An energy chain feeds the moving platform of a magazine lift, and its standing leg needs a back to lean on. The post rises from the inner face of a 40 mm square steel base rail; heights here are from the rail's underside. The chain is 27 mm wide and lies in the plane of that face. Its end bracket takes M4 screws at 113 and 127, and the links that never move take M4 at 145 and 525. The loop's moving leg runs 81 mm away from the standing one, and the post has to fit between them. Expect about 10 N of sideways sway at the top. Yearly need: 200.

This is a slender upright, fixed only at its foot and loaded lightly at the top. A flat strip would whip, so I use a 25 x 25 x 3 angle in S235, sawn to 525 mm. One leg backs the chain and the other stiffens it. It takes 25 of the 81 mm inside the loop.

The foot starts 10 mm above the rail's underside, which leaves 30 mm of the angle against the rail for welding. That puts the top at 535, just past the last screw. Above the rail 495 mm stands free. About its weakest axis I is 3,400 mm⁴, so 10 N bends it at most 10 × 495³ / (3 × 210,000 × 3,400) = 0.57 mm.

All four M4 holes are tapped through the 3 mm leg. That is four turns of thread, enough for a chain that weighs a few hundred grams.

The model, in build123d:

```python
"""Chain post. An angle that backs the drag chain's standing leg. z = 0 is the floor, 115 below the rail's underside."""

from build123d import *

X, Y, Z = Vector(1, 0, 0), Vector(0, 1, 0), Vector(0, 0, 1)
ORIGIN = (0, 0, 0)
BOTH = FRONT, REAR = -1, 1
CUT = Mode.SUBTRACT
SKIRT_Z = 115
SHEET = 2
TUBE = 40
DRAG_PITCH = 20
DRAG_LINKS = 20
DRAG_END = 30
DRAG_POST = (25, 3, SKIRT_Z + 10)
DRAG_SCREWS = 14
DRAG_FIXED = Vector(SHEET + TUBE, -231.5, 250)
DRAG_TIES = [(k + 0.5) * DRAG_PITCH for k in (0, DRAG_LINKS - 1)]


def at(point, way=Z, across=None):
    """A place whose z points along way and whose x points along across."""
    if across is None:
        across = Y if abs(Vector(way).X) > 0.9 else X
    return Plane(Vector(point), across, way).location


def pair(pitch, centre=ORIGIN, along=X):
    return [Vector(centre) + along * (s * pitch / 2) for s in BOTH]


def rods(d, points, way, length, mode=Mode.ADD):
    with Locations(*[at(p, way) for p in points]):
        Cylinder(d / 2, length, align=(Align.CENTER, Align.CENTER, Align.MIN), mode=mode)


def holes(d, points, way, depth):
    rods(d, points, way, depth, CUT)


def prism(plane, corners, length, mode=Mode.ADD):
    with BuildSketch(plane) as outline:
        Polygon(*corners, align=None)
    extrude(outline.sketch, length, dir=plane.z_dir, mode=mode)


def drag_screws(end):
    return pair(DRAG_SCREWS, Vector(end) - Z * (DRAG_END / 2), Z)


leg, wall, foot = DRAG_POST
end = Vector(0, leg / 2, DRAG_FIXED.Z)
with BuildPart() as p:
    prism(Plane.XY.offset(foot), [(0, 0), (leg, 0), (leg, wall), (wall, wall), (wall, leg), (0, leg)], end.Z + DRAG_LINKS * DRAG_PITCH - foot)
    holes(4, drag_screws(end) + [end + Z * up for up in DRAG_TIES], X, wall)

result = p.part
```
